Joins a servo motor to a linear slide and holds its ball screw's fixed bearings. Datum: the slide body's end face, x into the body, z from the mounting face. Screw axis: y 0, z 30.5.

- Body: M4 threads at y ±21.3, z 19.5; 3 mm pins at y ±21.3, z 12. Cavity y ±17.1, z 5 to 44, with a slot y ±12 up to z 46.7.
- Bearing pair, 19 across, x 6 to 18; its clamp plate, 31 x 26, has M3 screws at ±11.5, ±8 about the axis.
- Coupling, 19 across, x -27.5 to -1.5; clamp screws at x -23 and -6, 6.5 off axis.
- Motor at x -37: pilot 30, four M4 on a 46 circle.
- Motor housing, 49.5 square inside: M3 bolts at y ±21, z 7 and 49.
- Strip clamp: M2.5 at x 5, y ±8, z 46.7.
- Sensor lead at y 13, z 6.6.
- Overrun: 1.7 J outward through rubber 5 thick that gives 2.7.
- 400 a year.

Motor and bearings have to share one axis, so one block of 6061-T6 holds both. It is milled from both ends, with the seats bored.

A flange 54 square and 13 thick closes the body. A boss 40 square carries the motor. A spigot enters the cavity, and its rib fills the slot under the strip clamp.

The bearing seat is 11.2 deep for a 12 long pair. The rings stand 0.8 proud, so the clamp plate presses on them and not on the block. The coupling's room is 23 across, 2 clear all round, and holes of 4 let a key reach its clamp screws.

In an overrun a spring of even rate would push with 2 x 1.7 / 0.0027 = 1,260 N. Rubber squeezed to under half its thickness stiffens, and its peak is about half as high again, 1,900 N, 11 above the two M4 body screws. Prying about the flange's lower edge makes that 1,900 x 30 / 19 = 3,000 N, or about 1,500 N for each of the screws, whose proof load in class 8.8 is 5,100 N. Their heads sit 8 from the body, sunk along the boss. A raised square of 49.2 centres the housing, and its bolts thread through 15 of metal.

The model, in FreeCAD:

```python
"""Slide motor block."""

import math

import FreeCAD as App
import Part
from FreeCAD import Vector

SIDES = (-1, 1)
UP = Vector(0, 0, 1)
DOWN = Vector(0, 0, -1)
RIGHT = Vector(1, 0, 0)
LEFT = Vector(-1, 0, 0)
PITCH = {2.5: 0.45, 3: 0.5, 4: 0.7, 5: 0.8, 6: 1, 8: 1.25}
CLEARANCE = {2.5: 2.9, 3: 3.4, 4: 4.5, 5: 5.5, 6: 6.6}
COUNTERBORE = {2.5: 4.8, 3: 6, 4: 8, 5: 9.5}
LEAD_IN, SPIGOT_LEAD_IN = 0.3, 0.5
MOTOR_X = -37
MOTOR_W = 40
MOTOR_R = 5
MOTOR_PILOT = 30
MOTOR_BOLT = 46 / 2 / math.sqrt(2)
CLAMP_Y = 6.5
CLAMP_XS = (-23, -6)
BEARING_D = 19
BEARING_W = 6
BEARING_X = 6
SHOULDER_X = BEARING_X + 2 * BEARING_W
SEAT_MOUTH = SHOULDER_X - 0.8
CAVITY_D = 23
CAVITY_X = 3.5
RETAINER_SIZE = (31, 26)
RETAINER_SCREWS = [(a * 11.5, b * 8) for a in SIDES for b in SIDES]
BODY_HALF = 27
BODY_TOP = 46.7
SLOT_HALF = 12
ROOM_TOP = 44
SLIDE_AXIS = 30.5
SLIDE_SENSOR_Y = 13
BLOCK_SCREWS, BLOCK_DOWELS = [(s * 21.3, 19.5) for s in SIDES], [(s * 21.3, 12) for s in SIDES]
STRIP_SCREW_X = 5
STRIP_SCREW_Y = 8
BLOCK_T = 13
BLOCK_MID = 27.5
COVER_NECK = 52.8
COVER_MID = 28
COVER_WALL = 2
PILOT_T = 2
COVER_CORNERS = [(a * 21, COVER_MID + b * 21) for a in SIDES for b in SIDES]
LEAD_Z = 6.6


def hole_shapes(at, along, d, depth, kind="drilled", through=False, sink=0, counterbore=(0, 0)):
    """Like holes: their mouths, the way in, diameter and depth. A tapped or reamed blind hole is drilled deeper than it is finished."""
    # kind: drilled, or tapped, reamed, milled, bored
    core = {"tapped": round(d - PITCH.get(d, 0), 2), "reamed": d - 0.2}.get(kind, d)
    drilled = depth + (0 if through else {"tapped": 3 * PITCH.get(d, 0), "reamed": 1}.get(kind, 0))
    r, (wide, head) = d / 2, counterbore
    shapes = []
    for p in at:
        shapes.append(Part.makeCylinder(r, depth, p, along))
        if head:
            shapes.append(Part.makeCylinder(wide / 2, head, p, along))
        if sink:
            shapes.append(Part.makeCone(sink / 2, r, sink / 2 - r, p, along))
        if drilled > depth:
            shapes.append(Part.makeCylinder(core / 2, drilled, p, along))
        if not through and kind not in ("milled", "bored"):
            point = core / 2 * math.tan(math.radians(31))
            shapes.append(Part.makeCone(core / 2, 0, point, p + along * drilled, along))
    return shapes


def tapped(at, along, m, depth, **more):
    return hole_shapes(at, along, m, depth, "tapped", **more)


def reamed(at, along, d, depth, **more):
    return hole_shapes(at, along, d, depth, "reamed", sink=d + 2 * LEAD_IN, **more)


def counterbored(at, along, m, wall, head, **more):
    return hole_shapes(at, along, CLEARANCE[m], wall, through=True, counterbore=(COUNTERBORE[m], head), **more)


def bored(at, along, d, depth):
    return hole_shapes([at], along, d, depth, "bored", sink=d + 2 * LEAD_IN)


def outline(corners):
    """A face at x = 0 through corners (y, z, radius)."""
    points = [Vector(0, y, z) for y, z, radius in corners]
    arcs = []
    for i, (y, z, radius) in enumerate(corners):
        p = points[i]
        a = (points[i - 1] - p).normalize()
        b = (points[(i + 1) % len(points)] - p).normalize()
        half = a.getAngle(b) / 2
        reach = radius / math.tan(half)
        middle = (a + b).normalize() * (radius / math.sin(half) - radius)
        arcs.append((p + a * reach, p + middle, p + b * reach))
    edges = []
    for i, arc in enumerate(arcs):
        edges.append(Part.LineSegment(arcs[i - 1][2], arc[0]).toShape())
        edges.append(Part.Arc(*arc).toShape())
    return Part.Face(Part.Wire(edges))


def both(half):
    """Corners of the right half, and their mirror image."""
    return [*half, *((-c[0], *c[1:]) for c in reversed(half))]


def rounded_square(mid, width, radius):
    return outline(both([(width / 2, mid - width / 2, radius), (width / 2, mid + width / 2, radius)]))


def on_x(x, points):
    return [Vector(x, y, z) for y, z in points]


def around(centre, points):
    return [(centre[0] + a, centre[1] + b) for a, b in points]


def motor_block_holes(axis):
    """Pilot, coupling room and bearing seat in line, and the screws round them."""
    corners = [(a * MOTOR_BOLT, b * MOTOR_BOLT) for a in SIDES for b in SIDES]
    return {
        "coupling room": hole_shapes([Vector(MOTOR_X, 0, axis)], RIGHT, CAVITY_D, CAVITY_X - MOTOR_X, "milled"),
        "motor pilot": bored(Vector(MOTOR_X, 0, axis), RIGHT, MOTOR_PILOT + 0.02, 3),
        "motor screws": tapped(on_x(MOTOR_X, around((0, axis), corners)), RIGHT, 4, 8.5),
        "shoulder": hole_shapes([Vector(SEAT_MOUTH, 0, axis)], LEFT, 16.5, SEAT_MOUTH - CAVITY_X, "milled", True),
        "bearing seat": bored(Vector(SEAT_MOUTH, 0, axis), LEFT, BEARING_D, SEAT_MOUTH - BEARING_X),
        "retainer screws": tapped(on_x(SEAT_MOUTH, around((0, axis), RETAINER_SCREWS)), LEFT, 3, 7.5),
    }


def spigot_face():
    """Enters the body; its rib fills the slot under a strip clamp."""
    half, rib = RETAINER_SIZE[0] / 2, SLOT_HALF - 0.2
    return outline(both([(half, SLIDE_AXIS - RETAINER_SIZE[1] / 2, 2), (half, ROOM_TOP - 5, 2), (rib, ROOM_TOP - 1, 3.2), (rib, BODY_TOP, 0.8)]))


def block_flange_face():
    return rounded_square(BLOCK_MID, 2 * BODY_HALF, 1)


def block_boss_face():
    return rounded_square(SLIDE_AXIS, MOTOR_W, MOTOR_R)


def block_pilot_face():
    """Centres the motor cover."""
    return rounded_square(COVER_MID, COVER_NECK - 2 * COVER_WALL + 0.4, 3)


BOSS_BOTTOM, PILOT_X = SLIDE_AXIS - MOTOR_W / 2, -BLOCK_T - PILOT_T
MOTOR_BLOCK_HOLES = {
    **motor_block_holes(SLIDE_AXIS),
    "body screws": counterbored(on_x(MOTOR_X, BLOCK_SCREWS), RIGHT, 4, -MOTOR_X, -MOTOR_X - 8),
    "dowels": reamed(on_x(0, BLOCK_DOWELS), LEFT, 3, 5.5),
    "sensor lead": hole_shapes([Vector(0, SLIDE_SENSOR_Y, LEAD_Z)], LEFT, 4, -PILOT_X, through=True),
    "strip screws": tapped([Vector(STRIP_SCREW_X, s * STRIP_SCREW_Y, BODY_TOP) for s in SIDES], DOWN, 2.5, 5.2),
    "cover screws": tapped(on_x(PILOT_X, COVER_CORNERS), RIGHT, 3, -PILOT_X, through=True),
    "motor clamp key": hole_shapes([Vector(CLAMP_XS[0], CLAMP_Y, BOSS_BOTTOM)], UP, 4, 13.5, through=True),
    "front clamp key": hole_shapes([Vector(CLAMP_XS[0], -CLAMP_Y, BOSS_BOTTOM + MOTOR_W)], DOWN, 4, 13.5, through=True),  # half a turn on, to change a motor in place
    "screw clamp key": hole_shapes([Vector(CLAMP_XS[1], CLAMP_Y, BLOCK_MID - BODY_HALF)], UP, 4, 23.5, through=True),
}

flange = block_flange_face().extrude(LEFT * BLOCK_T)
boss = block_boss_face().extrude(LEFT * -MOTOR_X)
spigot = spigot_face().extrude(RIGHT * SEAT_MOUTH)
pilot = block_pilot_face().extrude(LEFT * -PILOT_X)
spigot = spigot.makeChamfer(SPIGOT_LEAD_IN, [e for e in spigot.Edges if e.CenterOfMass.x > SEAT_MOUTH - 0.01])

housing = flange.multiFuse([boss, spigot, pilot]).removeSplitter()
housing = housing.cut([shape for shapes in MOTOR_BLOCK_HOLES.values() for shape in shapes])

result = housing.removeSplitter()
Part.show(result)
```
